This is the left half of a bridge that stands over a toy rover's gearbox and carries a curved arm and a tilting solar panel; 100,000 are needed a year, for dry use. Measured from the cross shaft's axis and the rover's mid-plane, it pivots on a 6 mm hub 23.8 to 26.6 mm out, meets the right half at the mid-plane, and locates the 6 mm wide arm by two 5.3 mm holes at radius 33.5 mm, 18.5 degrees either side of vertical, along which two 3 mm tapping screws arrive from the right and end 5.2 mm past the mid-plane. The panel's seat turns 34.8 mm up on a 3.6 mm eye 5.5 to 7 mm out, with a spring pressing 2.8 mm above that pivot at 8.2 to 9.6 mm out; this half is to be sized for 25 N, frame rails stay 4.7 mm before and behind the shaft's axis, frames sweep a 23.5 mm radius below, and a sprocket turns from 27.4 mm out. The frames' lugs are pinned to the arm beside this half's ears, 3 to 6.3 mm out; they are rounded to a 4.5 mm radius about points at radius 33.5 mm, 33.5 degrees either side of vertical.

The leg has to pass a narrow gap and the beam has to bridge 20 mm, so the shape is an L in ABS, injection moulded. All its features face along the shaft, and a two-plate mould forms them.

The leg is 2.5 mm thick, with a 6.2 mm bore for the hub. The beam sees 25 N × 20 mm = 500 N mm. A bare 8 × 4 mm section has a modulus of 21 mm³ and stands at 23 MPa; a gusset on top adds to it and braces the panel's tower.

Two ears, 2.4 mm thick, lie against the arm. Spigots of 5.2 mm go 5.8 mm into its holes, so they locate the arm and give the screws a 2.4 mm pilot 8.2 mm long. The screw threads do not have to carry the arm sideways. The ears are 4 mm in radius, which leaves 0.24 mm to the frames' lugs. Ears of 4.2 mm would miss them by only 0.04 mm, less than moulding tolerances can keep, and a touch would hold a frame off its place.

The panel's pin is 3.4 mm thick and 2.1 mm long, enough to cross the 1.5 mm eye. The tower is rounded to 2.8 mm about the pivot, so the spring presses evenly as the panel tilts.

The model, in build123d:

```python
"""Left portal half. Its spigots pass through the arc and take the two screws."""

from functools import cache
from math import cos, radians, sin, tan
from build123d import *

DRAFT = 1  # degrees, on the beam's short end at the mid-plane; the long walls have half of it
LEAN = tan(radians(DRAFT / 2))  # the least draft, in bores and on ribs
PILOT = 2.4
MOUTH = 0.3  # lead-in of bores and pins
ARC_R = 33.5
ARC_W = 6
EAR_ANGLE = 18.5
LEG_W, LEG_IN, LEG_OUT, BEAM_UNDER, BEAM_TOP, FOOT_R = 7.6, 24, 26.5, 24.2, 28, 4.5
KNEE_IN, KNEE_OUT, LEG_EDGE = 2.5, 2, 0.7
EAR_R, EAR_T, WEB_TOP, GUSSET_T, GUSSET_FOOT = 4, 2.4, BEAM_TOP + 2.4, 2.4, 23  # the ears clear the frames' lugs by 0.24
EAR_SPIGOT_D = 5.2
EAR_SPIGOT_L = ARC_W - 0.2
TILT_Z = 34.8
TILT_PIN = 3.4
TILT_EAR_T = 1.5
TOWER_T = 2.8
TILT_EAR_Y = 5.5
TOWER_Y, TOWER_R = TILT_EAR_Y + TILT_EAR_T + 0.2, 2.8
CHEEK_HUB = 6
UP = (Align.CENTER, Align.CENTER, Align.MIN)


def polar(r, angle):
    return r * cos(radians(angle)), r * sin(radians(angle))


EARS = [polar(ARC_R, 90 - way * EAR_ANGLE) for way in (1, -1)]


def level(z, way=1):
    """A sketch plane at height z that faces up or down; facing down, its y is reversed."""
    return Plane((0, 0, z), x_dir=(1, 0, 0), z_dir=(0, 0, way))


def outline(plane, points):
    """A closed outline on a plane. A third number rounds that corner."""
    with BuildSketch(plane) as sketch:
        turn = sum(a[0] * b[1] - b[0] * a[1] for a, b in zip(points, points[1:] + points[:1]))
        Polygon(*[p[:2] for p in (points if turn > 0 else points[::-1])], align=None)
        for x, y, *radius in points:
            if radius:
                fillet(sketch.vertices().sort_by_distance((x, y, 0))[0], radius[0])
    return sketch.sketch


def oblong(plane, x0, x1, y0, y1):
    return outline(plane, [(x0, y0), (x1, y0), (x1, y1), (x0, y1)])


def disc(plane, d, at=(0, 0)):
    with BuildSketch(plane) as sketch:
        with Locations(at):
            Circle(d / 2)
    return sketch.sketch


def sided(points, side):
    return [(x, side * y, *rest) for x, y, *rest in points]


def mouth(plane, d, at=(0, 0)):
    """A 45 degree cone that starts with diameter d on a plane and narrows along its normal."""
    with BuildPart() as cone:
        with Locations(plane), Locations(at):
            Cone(d / 2, d / 2 - 0.8, 0.8, align=UP)
    return cone.part


def lead_in(z, way, d, at=(0, 0)):
    """Cuts a 45 degree mouth of diameter d into the face at z; way points into the material."""
    add(mouth(level(z, way), d, (at[0], way * at[1])), mode=Mode.SUBTRACT)


def cored_hole(z, way, d, depth, at, mode=Mode.SUBTRACT):
    """A drafted hole of mean diameter d in the face at z; way points into the material."""
    with Locations(level(z, way)), Locations((at[0], way * at[1])):
        Cone((d + depth * LEAN) / 2, (d - depth * LEAN) / 2, depth, align=UP, mode=mode)


def portal_room():
    """The opening of the portal, between the leg and the beam's leaning underside."""
    lean = (LEG_IN - ARC_W / 2) * LEAN
    with BuildPart() as room:
        extrude(outline(Plane.YZ, [(-ARC_R, -1), (BEAM_UNDER, -1), (BEAM_UNDER, ARC_W / 2 + EAR_T), (BEAM_UNDER - lean, LEG_IN, KNEE_IN), (-ARC_R, LEG_IN)]), ARC_R, both=True)
    return room.part


@cache
def portal_half():
    """Leg, half beam and two ears. Drawn about the hinge, y up and z outward."""
    face, tower = ARC_W / 2, TOWER_Y
    ear_x, ear_y = EARS[0]
    with BuildPart() as half:
        extrude(oblong(level(face), -LEG_W / 2 - 0.2, LEG_W / 2 + 0.2, 0, BEAM_TOP + 0.2), LEG_OUT - face, taper=DRAFT / 2)
        fillet(half.faces().sort_by(Axis.Z)[-1].edges().sort_by(Axis.Y)[-1], KNEE_OUT)
        rim = [e for e in half.edges() if e.center().Z > face + 1 and e.center().Y > 1 and abs(e.center().X) > 1]
        fillet(rim, LEG_EDGE)
        add(portal_room(), mode=Mode.SUBTRACT)
        extrude(disc(level(LEG_IN), 2 * FOOT_R), LEG_OUT - LEG_IN)
        extrude(disc(level(LEG_IN), CHEEK_HUB + 0.2), LEG_OUT - LEG_IN, mode=Mode.SUBTRACT)
        lead_in(LEG_IN, 1, CHEEK_HUB + 0.2 + 2 * MOUTH)
        extrude(oblong(level(face, -1), -LEG_W / 2 - 0.2, LEG_W / 2 + 0.2, -BEAM_UNDER, -BEAM_TOP - 0.2), face, taper=DRAFT)
        with BuildSketch(level(face)):
            for way in (1, -1):
                with Locations((way * ear_x, ear_y)):
                    Circle(EAR_R)
                add(outline(Plane.XY, [(0, BEAM_UNDER), (way * (LEG_W / 2 + 1.5), BEAM_UNDER), (way * (ear_x + 1), ear_y - 3), (way * (ear_x - 2.5), ear_y + 2.5), (way * 3.5, WEB_TOP), (0, WEB_TOP)]))
        extrude(amount=EAR_T)
        with BuildSketch(level(tower)):  # tower of the panel's pivot
            with Locations((0, TILT_Z)):
                Circle(TOWER_R)
            add(oblong(Plane.XY, 0.2 - TOWER_R, TOWER_R - 0.2, BEAM_TOP - 1, TILT_Z))
        extrude(amount=TOWER_T)
        extrude(oblong(level(face), 0.2 - TOWER_R, TOWER_R - 0.2, BEAM_TOP - 1, WEB_TOP), tower - face)
        stub = extrude(disc(level(tower, -1), TILT_PIN, (0, -TILT_Z)), tower - TILT_EAR_Y + 0.4)
        chamfer(stub.edges().group_by(Axis.Z)[0], MOUTH)
        with BuildPart():  # gusset
            extrude(oblong(level(tower + 1), -GUSSET_T / 2 - 0.1, GUSSET_T / 2 + 0.1, BEAM_TOP - 2, TILT_Z + 2), GUSSET_FOOT, taper=DRAFT / 2)
            extrude(outline(Plane.YZ, [(BEAM_TOP - 1, tower + 1), (TILT_Z + 1, tower + 1), (BEAM_TOP + 1.6, 16, 14), (BEAM_TOP - 0.3, GUSSET_FOOT + 1), (BEAM_TOP - 1, GUSSET_FOOT + 1)]), GUSSET_T, both=True, mode=Mode.INTERSECT)
        extrude(oblong(Plane.XY, -2.4, 2.4, BEAM_UNDER + 1.1, BEAM_TOP - 0.8), 6.5, taper=DRAFT / 2, mode=Mode.SUBTRACT)  # cores out the beam's root
    return half.part


face = ARC_W / 2
with BuildPart() as half:
    add(portal_half())
    with Locations(level(face, -1)), Locations(*sided(EARS, -1)):
        Cone(EAR_SPIGOT_D / 2, EAR_SPIGOT_D / 2 - EAR_SPIGOT_L * LEAN, EAR_SPIGOT_L, align=UP)
    chamfer(half.edges().group_by(Axis.Z)[0], MOUTH)
    for at in EARS:
        cored_hole(face - EAR_SPIGOT_L, 1, PILOT, EAR_SPIGOT_L + EAR_T, at)

result = half.part
```
